A red ABS cover runs down the back of a delivery robot. It is to be fastened from inside the locked compartment, so that nobody outside can take it off. This part bridges the gap at the upper of two points.

- Datum: the rear face of the compartment's 1 mm steel wall. It has a 4.5 mm hole on the centreline, 650 mm above the floor.
- At that height the cover is 112 mm wide, and its inside lies 51.8 mm behind the datum. It is part of a cylinder of 223 mm radius, and leans toward the wall by 1 mm in every 50 mm of height.
- Cables pass 15 mm or more to each side of the centreline.
- No hole or screw may show in the cover.
- A person pushes or pulls on the cover with 50 N.
- 60 robots a year, one in each.

One end meets a flat wall and the other a leaning cylinder, and the cover may not be pierced. So the boss is screwed to the wall and bonded to the cover. Sintered PA12 gets the odd end face right with no extra work.

In section it is an upright slot shape, 40 x 16 mm. Being taller than wide, it steadies the cover against tilting and stays clear of the cables. The bonded face is about 585 mm², so a 50 N pull in line with the boss is under 0.1 MPa on the adhesive. At the cover's edge, 56 mm to the side, the same 50 N also bends the joint by 2800 N mm. The face's section modulus that way is about 1430 mm³, so its long sides see about 2 MPa. That takes a structural adhesive suited to both plastics, on roughened faces.

Its length on the centreline is 51.7 mm, which leaves 0.1 mm for the bond. Because the cover leans, the boss is 0.8 mm longer at its foot than at its top, so it fits only one way up. But it can be screwed on either way, and so slight a taper hardly shows which is right: upside down, its top would stand 0.7 mm into the cover. So an arrow in one of its flat sides, 20 mm long and 0.5 mm deep, points up.

A 2.8 mm pilot hole, 14 mm deep, takes a 3.5 x 13 screw through the wall, with 12 mm of thread in the plastic.

The part in CadQuery (millimetres):

```python
"""Upper back boss, drawn where it sits in the robot: z is the height above the floor, y points to the back, and the rear face of the wall lies at y = 160."""

import cadquery as cq

RADIUS = 223
WALL = 3
BOND = 0.1
DECK_TOP = 213
BACK_LEAN = 0.02
LINER_Y = (-108, 160)
BOSS_Z = (360, 650)
PILOT = {2.2: 1.8, 2.9: 2.3, 3.5: 2.8}

SPINE = cq.Plane(origin=(0, RADIUS + 0.5, DECK_TOP), xDir=(-1, 0, 0), normal=(0, 1, BACK_LEAN))
z = BOSS_Z[1]

inside = (
    cq.Workplane(SPINE)
    .transformed(rotate=(-90, 0, 0), offset=(0, 0, -WALL - RADIUS))
    .circle(RADIUS - BOND)
    .extrude(750, both=True)
)
pilot = cq.Workplane("XZ", origin=(0, LINER_Y[1], z)).circle(PILOT[3.5] / 2).extrude(-14)
# an arrow in a flat side points up, as the boss fits only one way up
arrow = (
    cq.Workplane("YZ", origin=(16 / 2, 185, z))
    .polyline([(-1.5, -10), (1.5, -10), (1.5, 2), (5, 2), (0, 10), (-5, 2), (-1.5, 2)])
    .close()
    .extrude(-0.5)
)

boss = (
    cq.Workplane("XZ", origin=(0, LINER_Y[1], z))
    .slot2D(40, 16, 90)
    .extrude(-70)
    .intersect(inside)
    .cut(pilot)
    .cut(arrow)
)

result = boss
```
